Behind each handle of a hot-water pot, the 0.5 mm stainless wall needs help to bear the screws. The wall has a pressed hollow there, 108 mm long round the curve, 34 mm high and 1.5 mm deep, with an inside radius of 107 mm; two M4 screws pass through at ±19° about its axis, at mid-height, with their heads on the inside, and each can pull outward with 330 N. Air inside the pot is warm and sometimes damp, and 60,000 pieces are needed a year.

The 330 N under each screw head has to be spread until thin sheet can take it. Strength in bending goes with thickness squared, so at equal yield stress 1.2 mm of steel is 5.8 times as strong as the 0.5 mm wall, and still lies within the 1.5 mm hollow. The plate's steel is softer than the stainless wall; even if it yields at half the stress, the plate is 2.9 times as strong.

The plate nearly fills that hollow, at 106 × 33 mm. It therefore passes the pull on towards the hollow's stepped edge, where the wall is stiffest, and one plate serves both screws.

Galvanised DX51D resists the damp and needs no later coating. The piece is pierced and cropped from strip, then rolled to the wall's curve so that it bears all over. Two 4.5 mm holes, square to the curve, clear the M4 screws.

CAD program (CadQuery, mm):

```python
"""Backing plate."""

from math import cos, radians, sin
import cadquery as cq

END_R = 106
M4_HOLE = 4.5
SEAT_H = 1.5
SEAT_W = 34
SHELL_T = 0.5
LEG_ANGLE = 19
PLATE_L, PLATE_W, PLATE_T = 106, SEAT_W - 1, 1.2  # it lies in the seat's hollow
SEAT_R = END_R + SEAT_H
LEGS = [
    cq.Plane(
        origin=(SEAT_R * cos(a) - END_R, SEAT_R * sin(a), 0),
        xDir=(0, 0, 1),
        normal=(cos(a), sin(a), 0),
    )
    for a in (radians(-LEG_ANGLE), radians(LEG_ANGLE))
]  # screws, square to the shell


def lining(shell_r, length, width, thickness):
    """A plate that lies inside the shell, about a point of the shell's outside; x points outward."""
    radius = shell_r - SHELL_T - thickness / 2
    angle = length / radius
    outer, inner = radius + thickness / 2, radius - thickness / 2
    c, s = cos(angle / 2), sin(angle / 2)
    return (
        cq.Workplane("XY", origin=(-shell_r, 0, 0))
        .moveTo(outer * c, -outer * s)
        .threePointArc((outer, 0), (outer * c, outer * s))
        .lineTo(inner * c, inner * s)
        .threePointArc((inner, 0), (inner * c, -inner * s))
        .close()
        .extrude(width / 2, both=True)
    )


plate = lining(SEAT_R, PLATE_L, PLATE_W, PLATE_T).translate((SEAT_H, 0, 0))
for leg in LEGS:
    plate = plate.cut(cq.Workplane(leg).circle(M4_HOLE / 2).extrude(-4))

result = plate
```
